A servo motor's shaft carries 18 N m at its peak, with 600 N of belt pull 31 mm in front of the flange face and 180 N pushing inwards. Measured back from that face, it needs a 19 h6 end from −55 mm with a 6 × 40 mm key and an M6 thread, a pulley on it must clear a pilot that ends at −5, and a 20 mm seal lip runs near 0; 20 mm bearings sit at 6 to 20 and 145 to 159, a 26 mm bore rotor core at 36 to 132 between two 5 mm rings of 25.97 bore, a 15 mm brake hub at 192 to 212 with a 5 × 14 key and 8 N m, a 16 mm passage at 236 to 240, and a 9 mm encoder hub at 242 to 258, drawn on by an M4 screw. The works makes 5,000 motors a year.

Bending is worst at the front bearing: 600 N × 44 mm = 26.4 N m on 20 mm, or 34 MPa. Plain C45 is ample for that, turned from each end against a centre, with the seats ground. The countersinks are 60°, 9.6 mm wide at the M6 and 6.7 mm at the M4: with 90° ones only 0.3 mm wide, a 60° centre would bear on the thread's edge. They take the first 3.1 and 2.3 mm of thread, and the encoder's M4 × 12 screw, which reaches 7.1 mm in, still holds by 4.8. Untreated C45 stays below 25 HRC where the seal's lip wants 45, so the track from −4 to 5 mm is induction-hardened to at least that before grinding.

Diameters fall away from a single 29 mm collar at 137 mm. Rings and core go on from the front and stop against it; rear bearing, brake and encoder go on from the back. The core's seat is 26.03 mm, so the core grips by 0.03 and the rings by 0.06. Shoulders of 25 mm locate both bearings.

The pulley's shoulder stands at −6.5, 1.5 mm before the pilot, so a pulley drawn home runs clear. Behind the bearing come 18 mm, 15 mm with a circlip groove for the brake hub, 14 mm through the passage and a 9 mm stub. The last two seats are 0.02 mm under size, so that brake and encoder slide off for service.

The part in OpenSCAD (millimetres):

```openscad
// Shaft.

$fn = 96;
eps = 0.01;

FLANGE_T = 12;
PILOT_H = 5;
HOUSING_L = 147;
REAR_AT = FLANGE_T + HOUSING_L;
LEAD_IN = 0.5;
BEARING_BORE = 20;  // the seal's lip runs on this size too: z = -4 to 5 is induction-hardened to at least 45 HRC, then ground
BEARING_W = 14;
FRONT_BEARING_AT = 6;
REAR_BEARING_AT = REAR_AT - BEARING_W;
SHAFT_D = 19;
SHAFT_OUT = 55;
SHAFT_THREAD = 16;
CENTRE_D = [[4, 6.7], [6, 9.6]];  // 60 degree countersinks, in which the centres bear outside the threads
SHOULDER_OUT = 1.5;  // the shoulder stands before the pilot, so that a pulley drawn home runs clear
KEY_W = 6;
KEY_L = 40;
KEY_DEEP = 3.5;
KEY_AT = -31;
STACK_AT = 36;
SHEETS = 192;
SHEET_T = 0.5;
STACK_L = SHEETS * SHEET_T;
STACK_END = STACK_AT + STACK_L;
CORE_BORE = 26;
CORE_FIT = 0.03;
COLLAR_D = 29;
COLLAR_L = 4;
ABUT_D = 25;
BALANCE_T = 5;
BEARING_FIT = 0.01;
SLIP_FIT = 0.02;
KEY_FIT = 0.03;
NECK_D = 18;
BRAKE_SEAT_D = 15;
BRAKE_HUB_AT = 192;
BRAKE_HUB_L = 20;
BRAKE_KEY_W = 5;  // DIN 6885
BRAKE_KEY_L = 14;
BRAKE_KEY_DEEP = 3;
BRAKE_KEY_AT = BRAKE_HUB_AT + BRAKE_HUB_L / 2;
CLIP_AT = BRAKE_HUB_AT + BRAKE_HUB_L;
CLIP_GROOVE_D = 14.3;  // DIN 471 for a 15 shaft
CLIP_GROOVE_W = 1.1;
TAIL_D = 14;
TAIL_AT = 216;
STUB_D = 9;
STUB_AT = 242;
SHAFT_END = 258;
STUB_THREAD = 10;
PITCH = [[4, 0.7], [6, 1]];

module ring(d, bore, z0, z1) {
    rotate_extrude()
        translate([bore / 2, z0])
            square([(d - bore) / 2, z1 - z0]);
}

function tap_drill_depth(d, depth) = depth + 2 * lookup(d, PITCH);

// A blind thread up from z = 0, with its countersink, and the tap drill's hole and point below it.
module tapped_centre(d, depth) {
    centre = lookup(d, CENTRE_D) / 2;
    core = (d - lookup(d, PITCH)) / 2;
    deep = tap_drill_depth(d, depth);
    rotate_extrude()
        polygon([
            [0, -eps],
            [centre + eps / sqrt(3), -eps],
            [d / 2, (centre - d / 2) * sqrt(3)],
            [d / 2, depth],
            [core, depth],
            [core, deep],
            [0, deep + 0.6 * core]
        ]);
}

// Each diameter of the shaft with the z at which it starts, from the output end.
collar = STACK_END + BALANCE_T;
shaft_steps = [
    [SHAFT_D, -SHAFT_OUT],
    [BEARING_BORE + BEARING_FIT, -PILOT_H - SHOULDER_OUT],
    [ABUT_D, FRONT_BEARING_AT + BEARING_W],
    [CORE_BORE + CORE_FIT, STACK_AT - BALANCE_T - 1],
    [COLLAR_D, collar],
    [ABUT_D, collar + COLLAR_L],
    [BEARING_BORE + BEARING_FIT, REAR_BEARING_AT],
    [NECK_D, REAR_AT + 1],
    [BRAKE_SEAT_D - SLIP_FIT, BRAKE_HUB_AT],
    [TAIL_D, TAIL_AT],
    [STUB_D - SLIP_FIT, STUB_AT],
    [0, SHAFT_END]
];

// The half section over those steps, with a lead-in on each outer corner.
function shaft_profile(steps) = [
    for (i = [0 : len(steps) - 1])
        let (
            before = i == 0 ? 0 : steps[i - 1][0] / 2,
            r = steps[i][0] / 2,
            z = steps[i][1],
            c = abs(r - before) > 1 ? LEAD_IN : 0.3
        )
        each r > before
            ? [[before, z], [r - c, z], [r, z + c]]
            : [[before, z - c], [before - c, z], [r, z]]
];

// Width, length, middle, and distance of the floor from the axis.
keyways = [
    [KEY_W - KEY_FIT, KEY_L, KEY_AT, SHAFT_D / 2 - KEY_DEEP],
    [BRAKE_KEY_W - KEY_FIT, BRAKE_KEY_L, BRAKE_KEY_AT, BRAKE_SEAT_D / 2 - BRAKE_KEY_DEEP]
];

module keyway(w, length, z, floor_at) {
    translate([0, -floor_at, z])
        rotate([90, 0, 0])
            linear_extrude(w)
                hull()
                    for (side = [-1, 1])
                        translate([0, side * (length - w) / 2])
                            circle(d = w);
}

difference() {
    rotate_extrude()
        polygon(shaft_profile(shaft_steps));
    ring(NECK_D, CLIP_GROOVE_D, CLIP_AT, CLIP_AT + CLIP_GROOVE_W);
    for (k = keyways)
        keyway(k[0], k[1], k[2], k[3]);
    translate([0, 0, -SHAFT_OUT])
        tapped_centre(6, SHAFT_THREAD);
    translate([0, 0, SHAFT_END])
        mirror([0, 0, 1])
            tapped_centre(4, STUB_THREAD);
}
```
